This bracket holds an air filter regulator by its neck, on an upright stand.

Datum: the regulator's vertical axis at the height of its ports, y toward its back.

- Regulator body: 38 mm square, top face at z = 20. A threaded neck 28 mm in diameter rises from it to z = 32 and takes a collar nut 8 mm high and 36 mm across.
- Stand: a flat 3 mm plate, 44 mm wide, whose front face is at y = 30. It has two holes for M4 at x = ±14, z = 2. M4 nuts go on the regulator's side and must clear its body.
- Load: the 0.5 kg unit and a 30 N downward push on its knob.
- Damp from condensate; 100 a year.
- The regulator must come off without unscrewing the stand.

The neck and collar nut already offer a clamp, so the bracket needs only a flat leaf on top of the body with a 28.5 mm hole. Undoing the bracket's two screws takes the unit off and leaves the stand in place; the collar then frees the regulator.

At the back the leaf bends down into a second one, which lies on the stand at y = 30 and carries the two M4 holes. Its inner face is 8 mm behind the regulator's body, enough for a 3.2 mm nut and the screw's end.

Both leaves are 44 mm wide, like the stand, which leaves almost 8 mm beside the hole and a full seat for the collar. In 3 mm sheet, 35 N at a lever of 27 mm gives 945 / 66 = 14 MPa at the bend. The leaf and the 8 mm collar together take 11 of the neck's 12 mm.

304 stays clean in the damp without paint, which the collar would scrape off. One laser-cut blank and one bend make the part.

The model, in OpenSCAD:

```openscad
// Regulator hanger.

$fn = 96;

CLEAR_4 = 4.5;
AIR_BODY = 38;
AIR_NECK = 28;
AIR_TOP = 20;
STAND_W = 44;
STAND_T = 3;
STAND_BACK = 30;
HANGER_DROP = 30;
HANGER_SCREWS = [28, 2];  // spacing, height
eps = 0.01;

function pair(a) = [-a / 2, a / 2];

function arc(c, r, from, to, n = 24) =
    [for (i = [0 : n]) let (a = from + (to - from) * i / n) c + r * [cos(a), sin(a)]];

// A hole down from z = 0, open at both ends.
module drilled(d, depth) {
    translate([0, 0, -depth - eps])
        cylinder(d = d, h = depth + 2 * eps);
}

// The section of a bent sheet, from its front end, its outer corner and its low end;
// the bend has an inside radius of one thickness.
module folded(front, corner, low, t) {
    bend = corner - [2 * t, 2 * t];
    polygon(concat(
        [[front, corner.y]],
        arc(bend, 2 * t, 90, 0),
        [[corner.x, low], [corner.x - t, low]],
        arc(bend, t, 0, 90),
        [[front, corner.y - t]]
    ));
}

module hanger() {
    t = STAND_T;
    top = AIR_TOP + t;
    difference() {
        rotate([90, 0, 90])
            linear_extrude(STAND_W, center = true)
                folded(-AIR_BODY / 2, [STAND_BACK, top], top - HANGER_DROP, t);

        translate([0, 0, top])
            drilled(AIR_NECK + 0.5, t);

        for (x = pair(HANGER_SCREWS[0]))
            translate([x, STAND_BACK, HANGER_SCREWS[1]])
                rotate([-90, 0, 0])
                    drilled(CLEAR_4, t);
    }
}

hanger();
```
